Two push keys work a robot's controls through its deck and lid. 400,000 a year, two per robot.

Heights in mm from the circuit board's top face; plan positions from the switch's centre.

- Under each key is a tactile switch with a round button of 3.5 diameter, top at 9.5, travel 0.25.
- Deck: underside at 15.4, top at 17.9. Both keys share one opening in it, 30 x 14. A 45-degree chamfer widens its lower edge to 31.4 x 15.4.
- The lid above has an opening of 30.2 x 14.2, and its top is at 21.6. The key should be flush with it.
- The two switches are 15 apart, along the opening's length.
- The lid comes off often; the key must then stay in place.
- The key must not stand pressed when deck and board are at the ends of their tolerances, and must not rattle.

A stack of deck, board and switch decides this part, because the stroke is only 0.25 mm. The key therefore hangs on the switch's button and not on the deck. I mould it in ABS as a hollow cap of 14.6 x 13.6 mm, with 1.3 mm walls and a 1.5 mm top.

A central socket reaches down over the button by 3 mm. Three crush ribs in its bore bite the 3.5 mm button with 0.2 mm of interference, which takes up the tolerance of both and stops rattle. Above the button the post is bored out, so the top carries no solid lump. The ring that is left is still 1.6 mm thick where it meets the 1.5 mm top, and can show as a faint sink mark; a fine grain on the key's face hides it.

A flange under the deck keeps the key in when the lid is off. It stands 0.5 mm below the deck, so a low deck does not press the switch. It projects only along the short direction, by 1.5 mm on each side, because the neighbouring key is 0.4 mm away in the other. That reaches 0.6 mm past the chamfer of the deck's opening.

The part in OpenSCAD (millimetres):

```openscad
// Key. Its z counts from the floor under the robot, with the board's top face at 60.6; x runs along the opening, from the switch's centre.

$fn = 96;

DRAFT = 0.6;  // degrees, on walls over 3 deep where a call gives no other
DECK = 76;
LID_TOP = 82.2;
KEY_SIZE = [14.6, 13.6];
BOARD_Z = 59;
BOARD_THICK = 1.6;

TACT_HEIGHT = 9.5;
KEY_PLAY = 0.5;
KEY_FOOT = DECK - KEY_PLAY - 1.3;

SOCKET_DRAFT = 0.5;
WALL = 1.3;
ceiling = LID_TOP - 1.5;
button = BOARD_Z + BOARD_THICK + TACT_HEIGHT;
socket_foot = button - 3;
eps = 0.01;

// A block with rounded upright edges that has its size at z = 0 and narrows upward.
module drafted(size, r, h, draft = 0) {
    hull()
        for (x = [-1, 1], y = [-1, 1])
            translate([x * (size[0] / 2 - r), y * (size[1] / 2 - r), 0])
                cylinder(h = h, r1 = r, r2 = r - h * tan(draft));
}

module shell() {
    difference() {
        translate([0, 0, DECK - KEY_PLAY]) {
            drafted(KEY_SIZE, 0.8, LID_TOP - (DECK - KEY_PLAY), DRAFT);
            // flange
            mirror([0, 0, 1])
                drafted(KEY_SIZE + [0, 3], 0.8, DECK - KEY_PLAY - KEY_FOOT);
        }
        translate([0, 0, KEY_FOOT - eps])
            drafted(KEY_SIZE - 2 * [WALL, WALL], 0.5, ceiling - KEY_FOOT + eps, DRAFT);
    }
}

// a socket that is pushed onto the switch's button
module socket() {
    h = ceiling - socket_foot;
    translate([0, 0, socket_foot])
        cylinder(h = h + eps, r1 = 2.9 - h * tan(SOCKET_DRAFT), r2 = 2.9);
}

module socket_bore() {
    translate([0, 0, socket_foot - eps])
        linear_extrude(height = button - socket_foot + eps)
            difference() {
                circle(r = 1.8);
                // crush ribs: 0.2 of interference on the 3.5 button
                for (angle = [0, 120, 240])
                    rotate(angle)
                        translate([1.65, -0.3])
                            square([0.35, 0.6]);
            }

    translate([0, 0, button - eps])
        cylinder(h = ceiling - button + eps, r1 = 1.4,
                 r2 = 1.4 - (ceiling - button) * tan(SOCKET_DRAFT));

    // lead-in at the mouth
    translate([0, 0, socket_foot - eps])
        cylinder(h = 0.4 + eps, r1 = 2.1 + eps, r2 = 1.7);
}

difference() {
    union() {
        shell();
        socket();
    }
    socket_bore();
}
```
